Nine linear actuators push outward from one centre, and this piece holds their inner ends on a pole. That centre is the datum, z up.

Each actuator ends in a flat-backed oval case: 13 mm radius about its axis and about a second centre 19.55 to its motor side. From the back an 8 mm square eye stands 10 further in, cross-drilled 6 from the back for a 3.5 x 19 tapping screw. Azimuth/elevation/roll/distance of back/screw's turn from the motor side: -173/49.5/252/57.5/270, -79.5/46/160/38/0, -23/29/66/60/90, -19.5/-5.5/16/52/90, -68.5/-21/-13/41.5/0, -115.5/5.5/-27/45/270, 179/8.5/0/58/0, 37.5/39/-33/61/0, 66.5/-2/0/50/0. At roll 0 the motor hangs below.

The pole is 18 mm with a 3 mm wall, its top at z -42, with an M3 thread at -69, azimuth 120, for an M3 x 10 screw. Each actuator pushes or pulls with up to 120 N. Indoor use, five yearly.

Each actuator needs a seat against push, a hold against pull, and a stop against turning. An oval pocket 5.5 mm deep, with 0.2 mm of play all round, does the first and third: push lands on its floor and the oval shape cannot turn. For pull, the eye drops into a square slot and its screw crosses it, held on both sides. 120 N in double shear on a core of about 2.6 mm is 11 MPa.

The near wall has a 3.8 mm clearance hole and the far wall a 2.8 mm pilot, so the screw threads only where it ends. A 7.4 mm channel leads the driver to each screw.

Nine pockets at odd angles would take a new milling set-up each, so the hub is printed in PA12. It is hollow to save powder and weight, and a 12 mm hole in each pocket lets the loose powder out. A 32 mm stem slips over the pole, rests on its end by a shoulder, and takes the one M3 screw.

The part in build123d (millimetres):

```python
"""Hub."""

import math
from collections import Counter, defaultdict
from itertools import combinations
from build123d import *

SHORT, MEDIUM, LONG = 185, 225, 255  # guide tubes
SPOKES = {
    1: (-173, 49.5, 252, SHORT, 77.5, 150, 123),
    2: (-79.5, 46, 160, SHORT, 58, 132, 114.5),
    3: (-23, 29, 66, MEDIUM, 80, 160, 8.5),
    4: (-19.5, -5.5, 16, LONG, 72, 156, 7.5),
    5: (-68.5, -21, -13, SHORT, 61.5, 162, 97),
    6: (-115.5, 5.5, -27, MEDIUM, 65, 147, 6.5),
    7: (179, 8.5, 0, MEDIUM, 78, 150, 3),
    8: (37.5, 39, -33, SHORT, 81, 163, 123.5),
    9: (66.5, -2, 0, SHORT, 70, 150, 5),  # the rear spoke
}
AZIMUTH, ELEVATION, ROLL, TUBE_OF, SEAT, CORNER, EXTENSION = ({k: row[i] for k, row in SPOKES.items()} for i in range(7))
FOOT = 0  # stands for the stem, beside spokes 1 to 9
CASE_R = 13
PLATE_T = 6.5
COVER_L = 13.5
MODULE = 0.5
WHEEL_TEETH = 42
PINION_TEETH = 36
MESH_SPREAD = 0.05
MOTOR_X = MODULE * (WHEEL_TEETH + PINION_TEETH) / 2 + MESH_SPREAD
EYE_W = 8
EYE_L = 10
BOLT_L = 19
BACK_Z = -PLATE_T - COVER_L
EYE_Z = BACK_Z - EYE_L + EYE_W / 2
POCKET_DEPTH, POCKET_PLAY, RIM_W, VALLEY, HUB_ROOM = 5.5, 0.2, 2.3, 0.74, 0.78  # the last two as shares of the rims' radius
STEM_D, STEM_FOOT, POLE_TOP, HUB_SCREW_Z = 32, -75, -42, -69
BOLT_GRIP, DRIVER_WAY_D, DRIVER_WAY_L = 3, 7.4, 70
BOLT_TURN = {1: 270, 2: 0, 3: 90, 4: 90, 5: 0, 6: 270, 7: 0, 8: 0, 9: 0}  # a driver reaches each with all actuators in place
POLE_D, POLE_WALL, POLE_PLAY = 18, 3, 0.3
CAGE_SCREW_Z = (-238, -221)
POLE_SCREW_HOLE = 3.4
POLE_SCREW_TURN = 120
UP = (Align.CENTER, Align.CENTER, Align.MIN)
DOWN = (Align.CENTER, Align.CENTER, Align.MAX)
TAPPING = {2.2: (4.2, 1.8, 1.7, 2.4), 2.9: (5.5, 2.4, 2.3, 3.2), 3.5: (6.6, 2.9, 2.8, 3.8)}  # head, its height, pilot, clearance


def ray(k):
    """Spoke k at the hub centre: z runs out along it, x to its motor."""
    return Rot(0, 0, AZIMUTH[k]) * Rot(0, 90 - ELEVATION[k], 0) * Rot(0, 0, ROLL[k])


def seat(k):
    return ray(k) * Pos(0, 0, SEAT[k])


def radial(turn, r, z):
    """On a round face at height z, with its own z pointing outward."""
    return Rot(0, 0, turn) * Pos(r, 0, z) * Rot(0, 90, 0)


def bolt_place(k):
    return seat(k) * radial(BOLT_TURN[k], EYE_W / 2 + POCKET_PLAY + BOLT_GRIP, EYE_Z)


POLE_SCREW_SEAT = POLE_D / 2 + 7
HEAD_SCREWS = [radial(POLE_SCREW_TURN, POLE_SCREW_SEAT, z) for z in (HUB_SCREW_Z, *CAGE_SCREW_Z)]


def smooth_body(points, quads):
    """The smooth solid that a closed net of quads controls: one bicubic patch a quad."""
    meeting, around, beside, middles = Counter(v for q in quads for v in q), defaultdict(list), defaultdict(list), []
    for q in quads:
        middles.append([(points[v] * meeting[v] + (points[q[i - 1]] + points[q[i - 3]]) * 2 + points[q[i - 2]]) / (meeting[v] + 5) for i, v in enumerate(q)])
        for i, v in enumerate(q):
            for group in (around[v], beside[v, q[i - 1]], beside[v, q[i - 3]]):
                group.append(middles[-1][i])
    tip = {v: sum(ps, Vector()) / len(ps) for v, ps in around.items()}
    side = {e: sum(ps, Vector()) / len(ps) for e, ps in beside.items()}
    return Solid(Shell([Face.make_bezier_surface([
        [tip[a], side[a, d], side[d, a], tip[d]], [side[a, b], m[0], m[3], side[d, c]],
        [side[b, a], m[1], m[2], side[c, d]], [tip[b], side[b, c], side[c, b], tip[c]]]) for (a, b, c, d), m in zip(quads, middles)]))


def oval(r, stretch=MOTOR_X):
    """The outline of an actuator's case: round about the actuator's axis, and about the motor's."""
    with BuildSketch() as sketch:
        with Locations((stretch / 2, 0)):
            SlotCenterToCenter(stretch, 2 * r)
    return sketch.sketch


def hub_net():
    """The hub's control net: ten horns, for the nine sockets and the stem, that run down to the valleys between them."""
    horns = {k: (seat(k) * Pos(MOTOR_X / 2, 0, BACK_Z + POCKET_DEPTH - 1.5), MOTOR_X / 2, CASE_R + RIM_W + 3) for k in SPOKES}
    horns[FOOT] = (Pos(0, 0, STEM_FOOT + 12) * Rot(180, 0, 0), 0, STEM_D / 2 + 3)
    out = {k: place.position.normalized() for k, (place, _, _) in horns.items()}
    points, quads = {}, []
    for three in combinations(horns, 3):
        a, b, c = (out[k] for k in three)
        middle = (b - a).cross(c - a).normalized()
        middle *= math.copysign(1, middle.dot(a))
        if all(middle.dot(v) < middle.dot(a) + 1e-6 for v in out.values()):  # these three horns share a valley
            for group, toward in [(three, middle), *((two, out[two[0]] + out[two[1]]) for two in combinations(three, 2))]:
                points[group] = toward.normalized() * VALLEY * sum(horns[k][0].position.length for k in group) / len(group)
    forks = [group for group in points if len(group) == 3]
    for two in [group for group in points if len(group) == 2]:
        ends = [points[three] for three in forks if set(two) < set(three)]
        points[two] = (ends[0] + ends[1]).normalized() * points[two].length
    valleys = list(points)
    for k, (place, stretch, r) in horns.items():
        flat = Plane(place)

        def turn(group):
            p = flat.to_local_coords(points[group] * (place.position.length / points[group].length))
            return math.atan2(p.Y, p.X)

        ring = sorted((group for group in valleys if k in group), key=turn)
        points[k] = place.position
        for group in ring:
            x, y = math.cos(turn(group)), math.sin(turn(group))
            points[k, group, "rim"] = flat.from_local_coords((r * x + stretch * max(min(2 * x, 1), -1), r * y, 0))
            points[k, group, "neck"] = points[k, group, "rim"] * 0.87
        for i, (a, b) in enumerate(zip(ring, ring[1:] + ring[:1])):
            quads += [[a, b, (k, b, "neck"), (k, a, "neck")], [(k, a, "neck"), (k, b, "neck"), (k, b, "rim"), (k, a, "rim")]]
            if i % 2:
                quads.append([k, (k, ring[i - 1], "rim"), (k, a, "rim"), (k, b, "rim")])
    return points, quads


seats = [seat(k) for k in SPOKES]
with BuildPart() as part:
    points, quads = hub_net()
    add(smooth_body(points, quads))
    add(smooth_body({name: p * HUB_ROOM for name, p in points.items()}, quads), mode=Mode.SUBTRACT)
    for place in seats:
        extrude(place * Pos(0, 0, BACK_Z - 2.5) * oval(CASE_R + POCKET_PLAY + RIM_W), amount=POCKET_DEPTH + 2.5)
    with Locations(*[seat(k) * Pos(0, 0, BACK_Z - 1) * Rot(0, 0, BOLT_TURN[k]) for k in SPOKES]):
        Box(BOLT_L + 9, EYE_W + 4, EYE_L + 1.5, align=DOWN)  # boss for the eye bolt
    with Locations((0, 0, STEM_FOOT)):
        Cylinder(STEM_D / 2, POLE_TOP + 3 - STEM_FOOT, align=UP)
    for place in seats:
        extrude(place * Pos(0, 0, BACK_Z) * oval(CASE_R + POCKET_PLAY), amount=40, mode=Mode.SUBTRACT)
    with Locations(*[p * Pos(0, 0, BACK_Z) for p in seats]):
        Box(EYE_W + 2 * POCKET_PLAY, EYE_W + 2 * POCKET_PLAY, EYE_L + 0.5, align=DOWN, mode=Mode.SUBTRACT)
    with Locations(*[p * Pos(MOTOR_X + 2, 0, BACK_Z + 1) for p in seats]):  # lets the powder out
        Cylinder(6, 14, align=DOWN, mode=Mode.SUBTRACT)
    with Locations(*[bolt_place(k) for k in SPOKES]):
        Cylinder(DRIVER_WAY_D / 2, DRIVER_WAY_L, align=UP, mode=Mode.SUBTRACT)
        Cylinder(TAPPING[3.5][3] / 2, BOLT_GRIP + 1, align=DOWN, mode=Mode.SUBTRACT)
        Cylinder(TAPPING[3.5][2] / 2, BOLT_L + 1, align=DOWN, mode=Mode.SUBTRACT)
    with Locations((0, 0, STEM_FOOT)):
        Cylinder((POLE_D + POLE_PLAY) / 2, POLE_TOP - STEM_FOOT, align=UP, mode=Mode.SUBTRACT)
        Cylinder(POLE_D / 2 - POLE_WALL, POLE_TOP + 5 - STEM_FOOT, align=UP, mode=Mode.SUBTRACT)
        Cone(POLE_D / 2 + 1, POLE_D / 2 - 0.5, 1.5, align=UP, mode=Mode.SUBTRACT)
    with Locations(HEAD_SCREWS[0]):
        Cylinder(4.2, 10, align=UP, mode=Mode.SUBTRACT)
        Cylinder(POLE_SCREW_HOLE / 2, 10, align=DOWN, mode=Mode.SUBTRACT)

result = part.part
```
